- One half-length side wall of a bridge girder, welded as a closed box.
- Girder: 10.5 m long, on supports 11 m apart, 290 mm wide over its walls. Top and bottom plates are 279.4 x 9.5 mm.
- Two rail seats lie along the front wall. Their outer edges are 299 mm above and below its middle, and the corner welds must stay clear of them.
- Plates inside the box stand between the walls every 1.5 m.
- Load: a 13 kN carriage anywhere along the span, hanging in front of the girder, plus 19 kN of own weight.
- The saw takes 6 m at most.
- 120 a year; front and back walls should be the same piece.

The saw can't cut 10.5 m, so each wall is two lengths of 5,250 mm, butt welded at mid-span.

The height is 609.6 mm, a 24 inch wide flat. It reaches 6 mm past each rail seat. The top and bottom plates are narrower than the box, so the corner welds lie on the wall's edges and not on its face, where the seats are.

The wall is 7.9 mm thick S355. Carriage and own weight together bend the girder with 36 + 26 = 62 kN m, which gives about 23 MPa at the wall's edge. The carriage makes the span sag by about 2 mm.

The piece is a plain rectangle without holes. Front and back, left and right are therefore alike, and sawing is the only step before welding.

The part in build123d (millimetres):

```python
"""Girder web."""

from build123d import *

GIRDER_HALF = 5250
WEB = dict(type="rect", w=609.6, h=7.938)


def section(s):
    """A stock section on the YZ plane, w along Y and h along Z."""
    with BuildSketch(Plane.YZ) as sketch:
        if s["type"] == "rect":
            Rectangle(s["w"], s["h"])
        elif s["type"] == "box":
            RectangleRounded(s["w"], s["h"], s["r"])
            RectangleRounded(s["w"] - 2 * s["wall"], s["h"] - 2 * s["wall"], s["r"] - s["wall"], mode=Mode.SUBTRACT)
        elif s["type"] == "tube":
            Circle(s["d"] / 2)
            Circle(s["d"] / 2 - s["wall"], mode=Mode.SUBTRACT)
        elif s["type"] == "channel":
            Rectangle(s["w"], s["h"], align=(Align.CENTER, Align.MIN))
            with Locations((0, s["wall"])):
                Rectangle(s["w"] - 2 * s["wall"], s["h"], align=(Align.CENTER, Align.MIN), mode=Mode.SUBTRACT)
        else:
            Rectangle(s["w"], s["wall"], align=Align.MIN)
            Rectangle(s["wall"], s["h"], align=Align.MIN)
    return sketch.sketch


with BuildPart() as web:
    extrude(section(WEB), GIRDER_HALF / 2, both=True)

result = web.part
```
